In a servo's gear train, this wheel takes the drive from a small pinion and passes it to the pinion it is mounted on. Datum: the shoulder of that carrying pinion, z = 0, on its axis; mm.

- Carrying pinion: hardened, knurled spigot Ø3.58 over the crests, z 0 to 1.8. Its end must stand proud as a thrust face.
- Driving pinion: 12 teeth, module 0.3, 20°, shift +0.4, axis 9 away, teeth from z −0.4 to 1.8. The ratio is 4:1.
- The output shaft, Ø6.8, passes 11 from the axis.
- Torque 0.48 N·m at stall, for seconds at a time and often over the servo's life; about 240 rpm unloaded.
- Greased, dry indoors; 100,000 a year.

Stall puts 0.48 / 0.0072 = 67 N on one narrow tooth. The estimated flank pressure is about 1800 MPa, still to be tested, so the teeth are case hardened and the steel is 16MnCr5.

Ratio and centres fix the teeth: 48 of module 0.3. A shift of −0.4 cancels the pinion's +0.4 and keeps the centre distance at 9 mm. The tips are then Ø14.76, which passes the output shaft with 0.22 mm to spare.

The wheel is 1.7 mm wide. On the 1.8 mm spigot this leaves 0.1 mm standing out as the thrust face, and in its middle position the driving pinion reaches past both faces.

It is a plain disc, turned and hobbed from bar. The Ø3.5 bore is kept free of the hard case and ground to size, so the knurl can bite into it. A 0.2 mm chamfer on the shoulder side leads the spigot in.

The part in CadQuery (millimetres):

```python
"""The wheel, drawn upside down: its chamfered face at z = 1.7 lies on the carrying pinion's shoulder, and z = 0 is the face away from it.
Its teeth are case hardened: their flanks carry about 1800 MPa at stall, under 0.48 N m on this wheel."""

from math import acos, cos, pi, radians, sin, tan
import cadquery as cq

MOUTH = 0.2  # lead-in of the smallest bores; with the chamfer of what enters it comes to 0.3 or more
PRESSURE_ANGLE, SHIFT, BACKLASH = 20, 0.4, 0.02


class Gear:
    def __init__(self, module, teeth, shift, angle=PRESSURE_ANGLE, backlash=BACKLASH):
        self.module = module
        self.teeth = teeth
        self.shift = shift
        self.angle = angle
        self.backlash = backlash


SECOND_WHEEL = Gear(0.3, 48, -SHIFT)
THIRD_WHEEL = SECOND_WHEEL


def tip_d(gear):
    return gear.module * (gear.teeth + 2 + 2 * gear.shift)


def root_d(gear):
    return tip_d(gear) - 4.5 * gear.module


COARSE_BORE = 3.5
THIRD_B = 1.7


def tooth_plan(gear, z=0):
    """Involute teeth, the first of them on +x."""
    pressure = radians(gear.angle)
    base, tip, root = gear.module * gear.teeth / 2 * cos(pressure), tip_d(gear) / 2, root_d(gear) / 2
    thick = gear.module * (pi / 2 + 2 * gear.shift * tan(pressure)) - gear.backlash

    def half_angle(r):
        roll = acos(min(base / r, 1))
        return thick / (gear.module * gear.teeth) + tan(pressure) - pressure - tan(roll) + roll

    def at(r, angle):
        return r * cos(angle), r * sin(angle)

    foot, step = max(base, root), 2 * pi / gear.teeth
    radii = [foot + (tip - foot) * k / 4 for k in range(5)]
    plan = cq.Workplane("XY", origin=(0, 0, z)).moveTo(*at(root, -half_angle(foot)))
    for tooth in range(gear.teeth):
        mid = tooth * step
        rising = [at(r, mid - half_angle(r)) for r in radii]
        falling = [at(r, mid + half_angle(r)) for r in reversed(radii)]
        if foot > root:
            plan = plan.lineTo(*rising[0])
        plan = (
            plan.spline(rising[1:], includeCurrent=True)
            .threePointArc(at(tip, mid), falling[0])
            .spline(falling[1:], includeCurrent=True)
        )
        if foot > root:
            plan = plan.lineTo(*at(root, mid + half_angle(foot)))
        plan = plan.threePointArc(at(root, mid + step / 2), at(root, mid + step - half_angle(foot)))
    return plan.close()


gear = THIRD_WHEEL
width = THIRD_B
bore = COARSE_BORE

wheel = (
    tooth_plan(gear)
    .extrude(width)
    .faces(">Z")
    .workplane(origin=(0, 0, width))
    .cskHole(bore, bore + 2 * MOUTH, 90)
)

result = wheel
```
